A vacuum chamber's door carries a coded magnet that tells a safety switch on the frame that the door is shut. Your part holds the magnet beside the door.

Measure from the door's sealing face (outward) and from its side edge (sideways). The door is 30 mm thick. In the edge are two M4 threads, 22 apart vertically, 21 from the sealing face. The magnet is 26 wide, 36 high and 13 deep, with two M4 holes, also 22 apart vertically. Its centre belongs level with the middle of the two threads and 16 out from the edge, its back 7 from the sealing face, and it looks toward the frame. The switch then stands 2.5 away; it makes within 5.

Frame and door may be 1.5 mm out, in gap and sideways, so both must be adjustable. Only the magnet's weight acts. 40 a year.

A small angle does this: one leg on the door's edge, the other behind the magnet. I cut and bend it from 2 mm 304, which hardly disturbs a magnet's field and needs no coating.

It is 36 mm high, like the magnet. The foot runs from the door's outer face to the upright, 23 mm. The upright's far face lies 7 mm from the sealing face, where the magnet's back belongs, and reaches 29 mm out, level with the magnet's far side.

Each adjustment gets its own pair of slots, 8.5 × 4.5 mm, so an M4 screw can shift 2 mm either way against the 1.5 asked for. Those in the foot run in and out and set the gap. Those in the upright run sideways and set the offset from the door's edge. One can be locked while the other is still loose.

CAD program (build123d, mm):

```python
"""Magnet bracket."""

from functools import cache
from build123d import *

CLEAR = {3: 3.4, 4: 4.5, 5: 5.5, 6: 6.6, 8: 9}  # clearance holes
WALL_X = 394
WALL_T = 2
CHAMBER_X, CHAMBER_TOP, CHAMBER_R, CHAMBER_H = 265, 1695, 152.5, 457
PLATE_T = 20
CHAMBER_FLOOR = CHAMBER_TOP - PLATE_T - CHAMBER_H
CHAMBER_MID = CHAMBER_FLOOR + CHAMBER_H / 2
DOOR_W = 365
DOOR_T = 30
GUARD_Y, GUARD_OUT, GUARD_HOLES = -150, 16, [(0, -11), (0, 11)]  # the door's safety switch
GUARD_H = 13
GUARD_GAP = 2.5
GUARD_BRACKET_T, GUARD_SCREW_Z, GUARD_SLIDE = 2, 21, 4
FRONT = (1, 0, 0)
RIGHT = (0, 1, 0)
UP = (0, 0, 1)
DOWN = (0, 0, -1)
ADD, CUT = Mode.ADD, Mode.SUBTRACT


def at(point, way=UP, x=None):
    """The place at a point whose z axis looks that way."""
    return Plane(origin=point, x_dir=x, z_dir=way).location


def seen_from(place, others):
    return [place.inverse() * other for other in others]


def outline(points, plane=Plane.XY):
    """A sketch through (u, v) corners; (u, v, r) is rounded, and (u, v, -c) chamfered."""
    with BuildSketch(plane) as sketch:
        Polygon(*[point[:2] for point in points], align=None)
        for u, v, *size in points:
            if size and size[0]:
                (fillet if size[0] > 0 else chamfer)(sketch.vertices().sort_by_distance((u, v, 0))[0], abs(size[0]))
    return sketch.sketch


def beside(line, gap, radius=0):
    """The line that runs gap to the left of a line whose bends have that radius."""
    ways = [(Vector(b) - Vector(a)).normalized() for a, b in zip(line, line[1:])]
    points = []
    for point, a, b in zip(line, ways[:1] + ways, ways + ways[-1:]):
        spot, bend = Vector(point) + Vector(UP).cross(a + b) * (gap / (1 + a.dot(b))), a.cross(b).Z
        points.append((spot.X, spot.Y, radius - gap * (1 if bend > 0 else -1) if radius and abs(bend) > 1e-6 else 0))
    return points


def folded(line, t, inside=None):
    """The section of sheet along its middle line; the inside radius is one thickness unless given."""
    radius = (inside or t) + t / 2
    return beside(line, -t / 2, radius) + beside(line, t / 2, radius)[::-1]


def prism(points, start, end, plane=Plane.XY, mode=ADD):
    extrude(outline(points, plane.offset(start)), amount=end - start, dir=plane.z_dir, mode=mode)


def slots(length, width, points, start, end, plane=Plane.XY, angle=90):
    with BuildSketch(plane.offset(start)) as sketch:
        with Locations(*points):
            SlotOverall(length, width, rotation=angle)
    extrude(sketch.sketch, amount=end - start, dir=plane.z_dir, mode=CUT)


FACING = Pos(0, 0, 2 * GUARD_H + GUARD_GAP) * Rot(0, 180, 0)  # a magnet, from its switch
DOOR = at((CHAMBER_X + CHAMBER_R, 0, CHAMBER_MID), FRONT, RIGHT)
GUARD_FOOT = at((DOOR_W / 2, GUARD_Y, GUARD_SCREW_Z), FRONT, DOWN)
GUARD_SWITCH = at((WALL_X + WALL_T, DOOR_W / 2 + GUARD_OUT, CHAMBER_MID + GUARD_Y), FRONT, RIGHT)
GUARD_MAGNET = GUARD_SWITCH * FACING


@cache
def make_magnet_bracket():
    """It stands on the door's edge, z = 0, and holds the magnet in line with the switch; slots set the gap and the offset.
    x = 0 is at the door's threads, 21 from its sealing face, and x runs toward the frame; y is up."""
    t = GUARD_BRACKET_T
    face = seen_from(DOOR * GUARD_FOOT, [GUARD_MAGNET])[0].position.X
    with BuildPart() as bracket:
        prism(folded([(GUARD_SCREW_Z - DOOR_T, t / 2), (face - t / 2, t / 2), (face - t / 2, GUARD_OUT + 13)], t), -18, 18, Plane.XZ)
        slots(CLEAR[4] + GUARD_SLIDE, CLEAR[4], GUARD_HOLES, 0, t, angle=0)
        slots(CLEAR[4] + GUARD_SLIDE, CLEAR[4], [(y, GUARD_OUT) for _, y in GUARD_HOLES], face - t, face, Plane.YZ)
    return bracket.part


result = make_magnet_bracket()
```
